On a tracked mower, each track frame stands out from the side wall of the body. Two of these pieces per side stiffen the joint, which makes 1,200 a year. Measure from the wall's outer face and from the underside of the frame's top plate. The frame's inner plate is 71.5 mm out from the wall. Inside the wall, directly opposite, a box-section cross member lies from 25 to 65 mm below the top plate. All three plates are 5 mm thick, and the top plate is already welded to the wall and to the inner plate along the upper corners. In the worst case the whole machine, 4 kN, rests on one track, whose centre is 127 mm outside the wall.

Without a web, the thin wall would take the frame's moment as plate bending. The web leads it straight into the cross member.

It is a laser-cut rectangle of 5 mm S235, 70.5 wide and 70 high, so that it reaches 5 mm past the member's lower edge. Both upper corners are cut off by 8 mm to clear the welds that are already there. A web of the full 71.5 would have no play between two plates that are already welded in place, and would jam wherever welding has drawn them together at all. So it is 1 mm narrower than the space; its fillet welds bridge the 0.5 mm that this leaves at each side.

The load gives 4 kN x 127 mm = 508 N m, or 254 for each web. At the wall 62 mm of height remains, with a section modulus of 3,200 mm³. That is 79 MPa, without counting any other stiffener.

The model, in build123d:

```python
"""Frame web."""

from build123d import *

TUB_T = 5
TUB_IN = 268
TUB_OUT = TUB_IN + TUB_T
TRACK_Y = 400
FRAME_T = 5
WHEEL_STACK, FRAME_PLAY = 100, 1  # a wheel with its spacers, and the room to push it in; the axle bolt draws the plates up
FRAME_GAP = WHEEL_STACK + FRAME_PLAY  # between the outer plate and the cheek
WEB_H = 70  # the webs carry the track frames into the cross members
WEB_PLAY = 1  # the plates on both sides are welded in place before the web goes in


def end_view(x=0):
    """A sketch plane at x whose axes are y and z; an extrusion from it runs toward +x."""
    return Plane.YZ.offset(x)


wide = TRACK_Y - FRAME_GAP / 2 - FRAME_T - TUB_OUT - WEB_PLAY
with BuildPart() as web:
    with BuildSketch(end_view()) as plate:
        with Locations((WEB_PLAY / 2, 0)):
            Rectangle(wide, WEB_H, align=(Align.MIN, Align.MAX))
        chamfer(plate.vertices().group_by(Axis.Y)[-1], 8)
    extrude(amount=FRAME_T / 2, both=True)

result = web.part
```
